Please draw the plate that closes the back of a robot's elbow and holds a guide pipe in line with the forearm.

The elbow's rear face is a regular octagon, 214 mm across flats, with a 196 mm recess full of plugs and leads. M5 threads lie on a radius of 105 about the centre, at 22.5°, 157.5°, 247.5° and 292.5°.

The pipe sits in a turned holder with a 112 mm flange, which comes against the plate from inside. It has four M4 threads on a 100 circle, at 45°, 135°, 225° and 315°, and a mouth that flares to 82. Lines are fed in here from behind. The pipe's far end is 223 mm in front of the plate, in a bore that leaves it 2.5 mm all round and turns about it.

The plate comes off for service of the plugs. Dust and spatter outside. 400 a year.

What matters is that the pipe stays centred. The screw holes have 0.25 mm of play at the casing and 0.25 at the holder, so the pipe can sit 0.5 mm off. That leaves 2 mm at its far end, or half a degree of tilt over 223 mm. A flat, stiff plate on a machined face can keep that without dowels.

It is laser cut from 4 mm mild steel S235 and powder-coated. A cast cover would need milling on both faces to do the same work.

The octagon is 212 mm across flats, 1 mm inside the casing all round, so a small offset doesn't show or catch. Its corners are rounded by 5. The M5 screws sit in those corners, where the casing has most metal outside its recess.

The 86 mm opening is wider than the holder's 82 mm mouth, so that lines slide on the turned flare and not on a cut edge. All eight holes are plain.

The part in OpenSCAD (millimetres):

```openscad
// Rear plate, as it sits on the elbow: the octagon's centre is at y = 0, z = 250,
// the face against the casing at x = 85, and the outside looks toward -X.
// Angles run from +Y toward -Z.

$fn = 96;
eps = 0.01;

ELBOW_UP = 250;
CLEAR_M4 = 4.5;
CLEAR_M5 = 5.5;

CASE_REAR = 85;
CASE_FLATS = 214;
REAR_THICK = 4;
REAR_CORNER = 5;
REAR_SCREWS = [22.5, 157.5, 247.5, 292.5];
REAR_SCREWS_R = 105;
FUNNEL_SCREWS = [45, 135, 225, 315];
FUNNEL_SCREWS_R = 100 / 2;
FUNNEL_BORE = 86;

module octagon(flats, r) {
    offset(r = r) offset(delta = -r)
        rotate(22.5) circle(d = flats / cos(22.5), $fn = 8);
}

// Through holes of diameter d, at these angles on a circle of radius r
module drill(angles, r, d) {
    for (a = angles)
        rotate(a) translate([r, 0, -eps])
            cylinder(d = d, h = REAR_THICK + 2 * eps);
}

module rear_plate() {
    difference() {
        linear_extrude(REAR_THICK) octagon(CASE_FLATS - 2, REAR_CORNER);
        drill(REAR_SCREWS, REAR_SCREWS_R, CLEAR_M5);
        drill(FUNNEL_SCREWS, FUNNEL_SCREWS_R, CLEAR_M4);
        translate([0, 0, -eps])
            cylinder(d = FUNNEL_BORE, h = REAR_THICK + 2 * eps, $fn = 240);
    }
}

translate([CASE_REAR, 0, ELBOW_UP]) rotate([-90, 0, 90]) rear_plate();
```
